One a year: the outer side of a robot's left thigh. Sizes are from the hip's pitch axis, u outward from the leg's middle, y backward, z up.

Hip gear: ring Ø155 seated at u = 140 with twelve M8 on 140, roller bearing Ø120 and seal Ø110 inward to u = 84. Its motor, stator Ø150 × 30 from u = 91 to 121, lies at z = -188, with its belt outside. Knee at z = -450: a bearing 120 × 136 × 8 from u = 76 to 84.

It bolts to the thigh's web at u = 73 by M8 at (y, z) = (-70, -126), (70, -126), (-4, -300), (34, -298), (1, -338), with Ø8 dowels at (72, -111) and (14, -319). It also takes the motor's front bearing, Ø37 × 7 from u = 126 to 133, and end shield, eight M4 on 158 at u = 84; at u = 140 the belt's idler, M5 at (21, -96), and cover, M4 at (-14, -92) and (-14, -120); and at u = 100 a cable saddle, M4 at (6.5, -358) and (71.5, -358).

The hip's drive swings within 140 of the hip's centre, up to u = 100, but round the gear, within Ø132 about the pitch axis, only up to u = 83. With the knee folded forward, a belt cover of radius 45 comes to (-117, -328). Load: 7.3 kN along the thigh and 680 Nm in pitch.

Gear, motor and knee bearing must keep parallel axes, so one piece holds all three. I mill it from 7075 plate and cut all seats and dowel holes while the squared plate is still in the vises.

Towards the knee it is a plate from u = 73 to 100. Round hip and motor it thickens to u = 140, which gives the gear its depth and the stator a bonded seat that carries off heat. A bowl inside leaves the hip's drive its room.

The front edge is scooped to a radius of 100 about (-125, -323) for the folded shank. That leaves 105 mm of width. Even if it were only 10 mm thick all across, as in its pocket, 680 Nm would give 680,000 / 18,375 = 37 MPa. The 7.3 kN adds 7,300 / 1,050 = 7 MPa and, as it runs 28 mm off the middle of that width, 7,300 × 28 / 18,375 = 11 more. That makes 55 MPa, and 7075 plate this thick yields at some 400.

The first dowel has a round hole and the second a slot that points at it, so their distance may be 0.5 mm off. A thin rib outside the knee's bearing shields it and keeps its floating ring in.

The part in FreeCAD (millimetres):

```python
"""Left outer cheek."""

import math
import FreeCAD as App
import Part
from FreeCAD import Vector

LINK = 450
LEAD = 0.5  # lead-in chamfer of bores and spigots
BLEND = 10.5  # inside corners that the 20 mm cutter leaves
SPLINE_D = 155
SPLINE_SEAT = SPLINE_D + 0.06  # it slides in, and is centred by running the gear before the case screws are tightened
CASE_PCD = 140
CASE_SCREWS = 12
ROLLER_D = 120
ROLLER_LOW = -50.3
SEAL_D = 110
GEAR_FACE = -56
O_RING_BORE, O_RING_CORD, O_RING_DEPTH = 125, 1.5, 1.15  # on both faces of the circular spline, squeezed 23 %
O_RING_D = O_RING_BORE + 2 * O_RING_CORD
SPLINE_LIP = 3
SLEEVE_SEAT = 124
SLEEVE_STEP = -32.8
DRUM_D = 166
STATOR_D = 150
STATOR_SEAT, WINDING_D, STATOR_PIN = STATOR_D + 0.2, 138, (-72.5, 0)  # a bond line of 0.1 for hot-cured epoxy; a spring pin takes the torque as well
BELT_FACE = 25
MOTOR_FLOOR = 39
STACK_LOW = 44
MOUTH = 81
BALL_D = 37
BALL_LIP_D = 32
FRONT_BALL = 32
SHIELD_PCD = 158
SHIELD_SCREWS = 8
SUPPORT_D = 136
SUPPORT_W = 8
SUPPORT_LIP_D = 130
KNEE_SUPPORT = 91
PHASE_D = 11
SIGNAL_D = 8
LEAD_D = 4
PITCH_X = 140
KNEE_X = -15
HIP_MOTOR, HIP_MOTOR_X = (0, -188), 165
IDLER_THROW = 4
HIP_IDLER = (21, -100)
THIGH_COVER_SCREWS = [(-14, -92), (-14, -120)]
BALL_SEAT = BALL_D + 0.03
SUPPORT_SEAT = SUPPORT_D + 0.07
RING_D = 160
RING_BORE = 118
RING_T = 4
SWEEP_R = 140
WEB_X = 73
OUTER_X = 100
GEAR_BOSS_D = 132
HIP_R = 80
KNEE_OUT_R = 78
SCOOP = (-125, -323)
SCOOP_R = 100
WEB_SCREWS = [(-70, -126), (70, -126), (-4, -300), (34, -298), (1, -338)]
WEB_DOWELS, DOWEL_D, DOWEL_L = [(72, -111), (14, -319)], 8, 16
DOWEL_SLIP = DOWEL_D + 0.03
DOWEL_SLOT_L, DOWEL_SLOT_DEPTH = DOWEL_D + 1, DOWEL_L / 2 + 0.5  # a cheek's second dowel stands in a slot
WEB_HEAD_X = 85  # seat of the lower three screws; the upper two sit 20 below PITCH_X
SADDLES = {"Cable saddle": (4, 4, 5), "Knee saddle": (3, 3, 4), "Shank saddle": (2, 2, 3), "Deck saddle": (1, 1, 1)}
SADDLE_RIB = 2
SADDLE_EAR = 7.5
CHEEK_SADDLE = (39, -358)


def saddle_screws(name):
    """The cables lie side by side, and in two layers from three on; the screws stand outside them."""
    columns = [count if count < 3 else math.ceil(count / 2) for count in SADDLES[name]]
    sizes = (PHASE_D, LEAD_D, SIGNAL_D)
    reach = SADDLE_RIB + sum(d * n for d, n in zip(sizes, columns)) / 2 + SADDLE_EAR
    return [(-reach, 0), (reach, 0)]


THREAD = {3: (0.5, 3.4, 5.5, 2.5), 4: (0.7, 4.5, 7, 3), 5: (0.8, 5.5, 8.5, 4), 6: (1, 6.6, 10, 5), 8: (1.25, 9, 13, 6), 10: (1.5, 11, 16, 8), 12: (1.75, 13.5, 18, 10)}


def frame(origin, z, x):
    z, x = Vector(*z), Vector(*x)
    return App.Placement(Vector(*origin), App.Rotation(x, z.cross(x), z, "ZXY"))


def above(z):
    """A face at height z that looks up."""
    return App.Placement(Vector(0, 0, z), App.Rotation())


def bolt_circle(pcd, count):
    start = 180 / count
    return [(pcd / 2 * math.cos(a), pcd / 2 * math.sin(a)) for a in (math.radians(start + 360 * k / count) for k in range(count))]


CASE = bolt_circle(CASE_PCD, CASE_SCREWS)
SHIELD = bolt_circle(SHIELD_PCD, SHIELD_SCREWS)


def outboard(x, spot=(0, 0)):
    """A face of a leg's piece that looks outward; its own x and y are the leg's y and z."""
    return frame((x, *spot), (1, 0, 0), (0, 1, 0))


def inboard(x, spot=(0, 0)):
    """A face that looks inward."""
    return frame((x, *spot), (-1, 0, 0), (0, 1, 0))


def turned(points, at):
    """Revolves a section of (diameter, z) corners; a third number chamfers its corner."""
    spots, corners = [Vector(p[0] / 2, 0, p[1]) for p in points], []
    for k, (point, spot) in enumerate(zip(points, spots)):
        if len(point) > 2:
            for other in (spots[k - 1], spots[(k + 1) % len(spots)]):
                corners.append(spot + (other - spot).normalize() * point[2])
        else:
            corners.append(spot)
    section = Part.Face(Part.makePolygon(corners + corners[:1]))
    return section.revolve(Vector(0, 0, 0), Vector(0, 0, 1), 360).transformed(at.toMatrix())


def slab(face, low, high):
    """Extrudes a face drawn in the leg's y and z from x = low to high."""
    return face.translated(Vector(low, 0, 0)).extrude(Vector(high - low, 0, 0))


def disc(diameter, centre=(0, 0)):
    return Part.Face(Part.Wire(Part.makeCircle(diameter / 2, Vector(0, *centre), Vector(1, 0, 0))))


def outline(*corners):
    """A polygon; a third number rounds its corner."""
    spots, arcs = [Vector(0, x, y) for x, y, radius in corners], []
    for k, (spot, corner) in enumerate(zip(spots, corners)):
        radius = corner[2]
        back = (spots[k - 1] - spot).normalize()
        on = (spots[(k + 1) % len(spots)] - spot).normalize()
        half = back.getAngle(on) / 2
        reach = radius / math.tan(half)
        middle = spot + (back + on).normalize() * (radius / math.sin(half) - radius)
        arcs.append((spot + back * reach, middle, spot + on * reach))
    edges = []
    for k, arc in enumerate(arcs):
        edges.append(Part.LineSegment(arcs[k - 1][2], arc[0]).toShape())
        edges.append(Part.Arc(*arc).toShape())
    return Part.Face(Part.Wire(edges))


def tangents(circles):
    """For circles (x, y, r) in anticlockwise order, hollow ones with r < 0: the direction in which a taut line arrives at each, and leaves it."""
    ways = [math.atan2(b[1] - a[1], b[0] - a[0]) - math.asin((b[2] - a[2]) / math.dist(a[:2], b[:2])) for a, b in zip(circles, circles[1:] + circles[:1])]
    turns = []
    for k, c in enumerate(circles):
        side = math.copysign(1, c[2])
        turn = (side * (ways[k] - ways[k - 1]) + 1e-9) % math.tau - 1e-9
        turns.append((ways[k - 1], ways[k - 1] + side * turn))
    return turns


def touch(circle, way):
    return Vector(0, circle[0] + circle[2] * math.sin(way), circle[1] - circle[2] * math.cos(way))


def wrap(*circles):
    """The shape inside a taut line round circles (x, y, r); r = 0 is a sharp corner."""
    edges = []
    for k, (circle, (arrive, leave)) in enumerate(zip(circles, tangents(circles))):
        edges.append(Part.LineSegment(touch(circles[k - 1], arrive), touch(circle, arrive)).toShape())
        if circle[2]:
            edges.append(Part.Arc(touch(circle, arrive), touch(circle, (arrive + leave) / 2), touch(circle, leave)).toShape())
    return Part.Face(Part.Wire(edges))


def drill(part, face, spots, *steps):
    """Holes into a face, each step a (diameter, depth)."""
    for diameter, depth in steps:
        for x, y in spots:
            hole = Part.makeCylinder(diameter / 2, depth, Vector(x, y, -depth))
            part = part.cut(hole.transformed(face.toMatrix()))
    return part


def tap(part, face, spots, size, engaged):
    """Blind threads for screws that go in so far: the tap runs on past the screw, and the drill past the tap."""
    pitch = THREAD[size][0]
    extra = math.ceil(3.2 * pitch) / 2
    return drill(part, face, spots, (size, engaged + extra), (round(size - pitch + 0.01, 1), engaged + 2 * extra))


def counterbore(part, face, spots, size, head, through):
    return drill(part, face, spots, (THREAD[size][2] + 1, head), (THREAD[size][1], through))


def dowel_holes(part, face, spots, diameter=DOWEL_D, engaged=DOWEL_L / 2):
    return drill(part, face, spots, (diameter, engaged + 0.5), (round(diameter - 0.2, 1), engaged + 1.5))


def hole_and_slot(part, x, spots):
    """The first dowel's hole locates a cheek. The second one's slot points at it and only clocks the cheek, so their distance may be 0.5 off."""
    (x0, y0), (x1, y1) = spots
    part = dowel_holes(part, inboard(x, spots[0]), [(0, 0)])
    way = math.atan2(y1 - y0, x1 - x0)
    reach = (DOWEL_SLOT_L - DOWEL_SLIP) / 2
    a, b = reach * math.cos(way), reach * math.sin(way)
    slot = wrap((x1 - a, y1 - b, DOWEL_SLIP / 2), (x1 + a, y1 + b, DOWEL_SLIP / 2))
    return part.cut(slab(slot, x, x + DOWEL_SLOT_DEPTH))


def gear_seat(part, at):
    """Seats of output seal, crossed roller bearing, sleeve and O-ring, and the circular spline's pilot."""
    return part.cut(turned([
        (0, GEAR_FACE - 1), (SEAL_D + 4, GEAR_FACE), (SEAL_D, GEAR_FACE, LEAD), (SEAL_D, ROLLER_LOW), (ROLLER_D, ROLLER_LOW), (ROLLER_D, SLEEVE_STEP, LEAD), (SLEEVE_SEAT, SLEEVE_STEP),
        (SLEEVE_SEAT, -O_RING_DEPTH, LEAD), (O_RING_D, -O_RING_DEPTH), (O_RING_D, 0),
        (SPLINE_SEAT, 0), (SPLINE_SEAT, SPLINE_LIP, LEAD), (SPLINE_D + 2, SPLINE_LIP), (0, SPLINE_LIP + 1)], at))


def motor_seat(part, at):
    """The stator's bore, shoulder and pin, a lightened bulkhead with the front bearing's seat, and the threads for the end shield."""
    part = part.cut(turned([
        (0, BELT_FACE - 1), (BALL_LIP_D, BELT_FACE - 1), (BALL_LIP_D, FRONT_BALL), (BALL_SEAT, FRONT_BALL), (BALL_SEAT, MOTOR_FLOOR, LEAD), (52, MOTOR_FLOOR), (52, 33), (124, 33), (124, MOTOR_FLOOR),
        (WINDING_D + 2, MOTOR_FLOOR), (WINDING_D + 2, STACK_LOW), (STATOR_SEAT, STACK_LOW), (STATOR_SEAT, MOUTH, LEAD), (STATOR_SEAT + 2, MOUTH), (0, MOUTH + 1)], at))
    part = drill(part, at * above(STACK_LOW), [STATOR_PIN], (3, 5))
    return tap(part, at * above(MOUTH), SHIELD, 4, 9)


def support_seat(part, at, bore, lip, depth, through):
    """A thin bearing's seat in the face at, and the lip behind it."""
    return part.cut(turned([(0, 1), (bore + 3, 0), (bore, 0, LEAD), (bore, -depth), (lip, -depth), (lip, -through), (0, -through)], at))


PITCH_DRIVE = frame((PITCH_X, 0, 0), (1, 0, 0), (0, 0, 1))
HIP_MOTOR_AT = frame((HIP_MOTOR_X, *HIP_MOTOR), (-1, 0, 0), (0, 0, -1))
CHEEK_SADDLE_AT = outboard(OUTER_X, CHEEK_SADDLE)


def ray(reach, way):
    return Vector(reach * math.cos(way), reach * math.sin(way), 0)


def swing_room(part, rim, floor):
    """The bowl in a cheek's inside, from the face at rim down to floor, in which the hip's drive swings."""
    x = floor - BLEND
    centre = Vector(x, math.sqrt((SWEEP_R - BLEND) ** 2 - x ** 2), 0)  # of the blend between floor and sphere
    low_way, rim_way = math.atan2(centre.y, centre.x), math.acos((rim - 1) / SWEEP_R)
    a, b = Vector(rim - 1, 0, 0), Vector(floor, 0, 0)
    c, d, e = centre + ray(BLEND, 0), ray(SWEEP_R, low_way), ray(SWEEP_R, rim_way)
    section = Part.Face(Part.Wire([
        Part.LineSegment(a, b).toShape(),
        Part.LineSegment(b, c).toShape(),
        Part.Arc(c, centre + ray(BLEND, low_way / 2), d).toShape(),
        Part.Arc(d, ray(SWEEP_R, (low_way + rim_way) / 2), e).toShape(),
        Part.LineSegment(e, a).toShape(),
    ]))
    return part.cut(section.revolve(Vector(0, 0, 0), Vector(1, 0, 0), 360))


def outer_pitch_seat(part):
    boss = turned([(0, GEAR_FACE), (GEAR_BOSS_D, GEAR_FACE, 1), (GEAR_BOSS_D, OUTER_X - PITCH_X), (0, OUTER_X - PITCH_X)], PITCH_DRIVE)
    part = part.fuse(boss).removeSplitter()
    rim = turned([(0, 0), (RING_D - 1, 0), (RING_D - 1, SPLINE_LIP), (0, SPLINE_LIP)], PITCH_DRIVE)
    part = part.fuse(rim).removeSplitter()
    part = gear_seat(part, PITCH_DRIVE)
    return drill(part, PITCH_DRIVE, CASE, (8, 19), (6.8, PITCH_X - OUTER_X))  # the case screws' holes go through


def flutes(part, centre, angles, low, high):
    """Hollows in a motor's drum, between the shield's screws."""
    reach = DRUM_D / 2 + 12
    for turn in angles:
        way = math.radians(turn)
        spot = (centre[0] + reach * math.cos(way), centre[1] + reach * math.sin(way))
        part = part.cut(slab(disc(32, spot), low, high))
    return part


def idler_screw(idler):
    return idler[0], idler[1] + IDLER_THROW


def make_left_outer_cheek():
    hip, drum, mouth = (0, 0, HIP_R), (*HIP_MOTOR, DRUM_D / 2), HIP_MOTOR_X - MOUTH
    knee = (0, -LINK)
    cheek = slab(wrap(hip, drum, (*SCOOP, -SCOOP_R), (*knee, KNEE_OUT_R), drum), WEB_X, OUTER_X)
    cheek = cheek.fuse(slab(wrap(hip, drum), OUTER_X, PITCH_X)).removeSplitter()
    cheek = swing_room(cheek, WEB_X, OUTER_X)
    cheek = outer_pitch_seat(cheek)
    cheek = cheek.cut(slab(disc(DRUM_D + 3, HIP_MOTOR), WEB_X, mouth))
    cheek = flutes(cheek, HIP_MOTOR, (180, 225, 270, 315), OUTER_X, PITCH_X)
    cheek = motor_seat(cheek, HIP_MOTOR_AT)
    for way in (1, -1):  # lightening
        pocket = outline((way * 40, -76, 11), (way * 74, -46, 11), (way * 74, -113, 11), (way * 40, -113, 11))
        cheek = cheek.cut(slab(pocket, OUTER_X + 8, PITCH_X))
    cheek = cheek.cut(slab(disc(180, knee), WEB_X, WEB_X + 2))
    race = KNEE_X + KNEE_SUPPORT + SUPPORT_W
    cheek = support_seat(cheek, inboard(WEB_X + 2, knee), SUPPORT_SEAT, SUPPORT_LIP_D, race - WEB_X - 2, OUTER_X - WEB_X - 2)
    low, high = race + 0.5, race + RING_T
    rib = slab(disc(SUPPORT_D, knee), low, high).cut(slab(disc(RING_BORE, knee), low, high))
    cheek = cheek.fuse(rib).removeSplitter()  # a rib shields the bearing and shuts its floating ring in
    pocket = outline((26, -316, 11), (70, -306, 11), (68, -346, 11), (24, -346, 11))
    cheek = cheek.cut(slab(pocket, WEB_X + 10, OUTER_X))
    cheek = counterbore(cheek, outboard(PITCH_X), WEB_SCREWS[:2], 8, 20, PITCH_X - WEB_X)
    cheek = counterbore(cheek, outboard(OUTER_X), WEB_SCREWS[2:], 8, OUTER_X - WEB_HEAD_X, OUTER_X - WEB_X)
    cheek = hole_and_slot(cheek, WEB_X, WEB_DOWELS)
    cheek = tap(cheek, outboard(PITCH_X), [idler_screw(HIP_IDLER)], 5, 8)
    cheek = tap(cheek, outboard(PITCH_X), THIGH_COVER_SCREWS, 4, 7)
    cheek = tap(cheek, CHEEK_SADDLE_AT, saddle_screws("Knee saddle"), 4, 7)
    return cheek.removeSplitter()


result = make_left_outer_cheek()
Part.show(result)
```
